Behind the twelve magnets of a miniature outrunner a ring must close the magnetic path and hold them in at 45,000 rpm; 200,000 rings are needed a year. Downward from the face where it seats on the rotor's cap, it fits over a spigot 9.38 mm across and 1 mm long, under a rim of 10.5 mm; the magnets, 1.8 mm wide with alternating poles of about 1.0 T, are glued in with their outer faces 4.68 mm from the axis, from 0.6 to 3.6 mm down, and the motor's fixed base begins 4.6 mm down. The craft steers by changing rotor speed, so every milligram at this radius counts, and so does balance.

The ring has to carry flux, so it is steel; plain S235 does it well and turns easily. It is turned and bored from tube in one chucking, because an uneven wall would unbalance the rotor, and then blackened against rust.

The bore is 9.4 mm, which leaves 0.02 mm for glue behind the magnets. The wall follows from the flux. Half of each magnet's field turns to either side, so a 0.55 mm wall works at 1.0 × 0.9 / 0.55 = 1.6 T. At 0.45 mm it would be 2.0 T and saturated; any thicker only adds inertia. The outside comes to 10.5 mm, flush with the cap's rim.

It is 4.1 mm long. That covers the magnets with 0.5 mm to spare and stays 0.5 mm above the base. A 0.1 mm chamfer inside the top edge leads it over the spigot.

The model, in CadQuery:

```python
"""Rotor ring. The origin lies in the middle of its lower end; the face that seats on the cap is on top, at z = 4.1.
RING_LOW and RING_TOP are heights above the motor's mounting face."""

import cadquery as cq

BELL_D, RING_LOW, RING_TOP, RING_LEAD_IN = 10.5, 2.2, 6.3, 0.1
RING_WALL = 0.55  # the iron behind the magnets carries half of each pole's flux, at under 1.7 T
RING_BORE = BELL_D - 2 * RING_WALL

ring = (
    cq.Workplane("XY")
    .circle(BELL_D / 2)
    .circle(RING_BORE / 2)
    .extrude(RING_TOP - RING_LOW)
    .faces(">Z")
    .edges(cq.selectors.RadiusNthSelector(0))
    .chamfer(RING_LEAD_IN)
)

result = ring
```
